An operator standing beside a low vehicle has to read a touch panel in its upright side. Please design the recess that holds the panel.

The side is 1.5 mm sheet with an opening 222 wide and 160 high. The panel leans back by 10° so that it can be read from above. Its bezel is 200 x 146 and 6 thick, it needs a cut-out of 192 x 138, and its body reaches 34 mm behind the bezel. It is clamped from behind.

Nothing may stand out beyond the sheet's outer face, where carts brush past. The recess joins the back of the sheet without a gap. Fingers press it all day, indoors. One per vehicle, 120 a year.

The recess is a shallow tray whose floor leans 10° while its rim lies against an upright sheet. I cut it from 1.5 mm DC01, as thick as the side, and fold up four walls; it can then be welded to the side, and needs no drawing tool.

The inside matches the 222 x 160 opening, so the walls run on from its edges. The top and bottom walls stand square to the sheet, not to the floor, and the side walls are cut as wedges. From the sheet's back the tray is 9 mm deep at the foot and 37 at the head.

With walls no longer than their bends, the tray's corners would be open and its rim wouldn't join the sheet without a gap: 1.5 mm would be missing at each upper corner and about 3 at each lower one. So the top and bottom walls reach 1.5 mm farther at both ends, above their bends, and meet the side walls. The side walls run on across half the thickness of those ends, which takes them 3.6 mm farther at the lower rim. The four corners are then welded shut, along with the small notches left between the bends.

At 9 mm, the lower front edge of the bezel still lies about 6 mm behind the outer face, so a passing cart can't catch it.

The floor has the panel's 192 x 138 cut-out. The bezel overlaps it by 4 mm all round, and 11 mm remain free beside the bezel.

The part in OpenSCAD (millimetres):

```openscad
// Screen box. The screen bears on z = 0; the four walls rise to the skin, which leans over it.

$fn = 96;
eps = 0.01;

SKIN_T = 1.5;
OPENING_R = 1;
SCREEN_OPENING = [222, 160];
SCREEN_TILT = 10;
SCREEN_FOOT = 9;
SCREEN_CUTOUT = [192, 138];
SCREEN_DEPTH = SCREEN_FOOT + SCREEN_OPENING[1] / 2 * tan(SCREEN_TILT);

SCREEN_SLOPE = SCREEN_OPENING[1] / cos(SCREEN_TILT);
SCREEN_FLAT = [-SCREEN_SLOPE / 2 + SKIN_T * tan(45 - SCREEN_TILT / 2),
               SCREEN_SLOPE / 2 - SKIN_T * tan(45 + SCREEN_TILT / 2)];

t = SKIN_T;
lean = SCREEN_TILT;
x = SCREEN_OPENING[0] / 2 + t / 2;
foot = -SCREEN_SLOPE / 2 - t / 2 * tan(45 - lean / 2);
head = SCREEN_SLOPE / 2 + t / 2 * tan(45 + lean / 2);
wall_up = 60;  // walls start overlong and are trimmed under the skin

function wall(y, up = wall_up) = [y - up * sin(lean), up * cos(lean) - t / 2];

// The section of a sheet of thickness t around a closed middle line, with bends of inside radius t.
module folded(line, t) {
    difference() {
        offset(r = 2 * t) offset(delta = -1.5 * t) polygon(line);
        offset(r = t) offset(delta = -1.5 * t) polygon(line);
    }
}

// Extrudes a (y, z) section along x, centred.
module across(length) {
    rotate([90, 0, 90])
        linear_extrude(height = length, center = true)
            children();
}

module walls() {
    across(SCREEN_OPENING[0] - 2 * t)
        folded([wall(foot), [foot, -t / 2], [head, -t / 2], wall(head)], t);

    translate([0, SCREEN_FLAT[1], 0])
        rotate([90, 0, 0])
            linear_extrude(height = SCREEN_FLAT[1] - SCREEN_FLAT[0])
                folded([[-x, wall_up], [-x, -t / 2], [x, -t / 2], [x, wall_up]], t);

    // above their bends, the top and bottom walls reach the side walls
    for (y = [foot, head])
        across(SCREEN_OPENING[0])
            translate(wall(y, 2 * t))
                rotate(lean)
                    translate([-t / 2, 0])
                        square([t, wall_up - 2 * t]);

    // the side walls lap half the thickness of those ends; the corners are welded shut
    for (u = [-1, 1])
        translate([u * x, 0, 0])
            across(t)
                polygon([wall(foot, 2 * t), wall(head, 2 * t), wall(head), wall(foot)]);
}

difference() {
    walls();

    // everything above the underside of the leaning skin
    translate([0, 0, SCREEN_DEPTH / cos(lean)])
        rotate([lean, 0, 0])
            translate([-150, -150, 0])
                cube([300, 300, 100]);

    translate([0, 0, -t - eps])
        linear_extrude(height = t + 2 * eps)
            offset(r = OPENING_R)
                square([SCREEN_CUTOUT[0] - 2 * OPENING_R, SCREEN_CUTOUT[1] - 2 * OPENING_R], center = true);
}
```
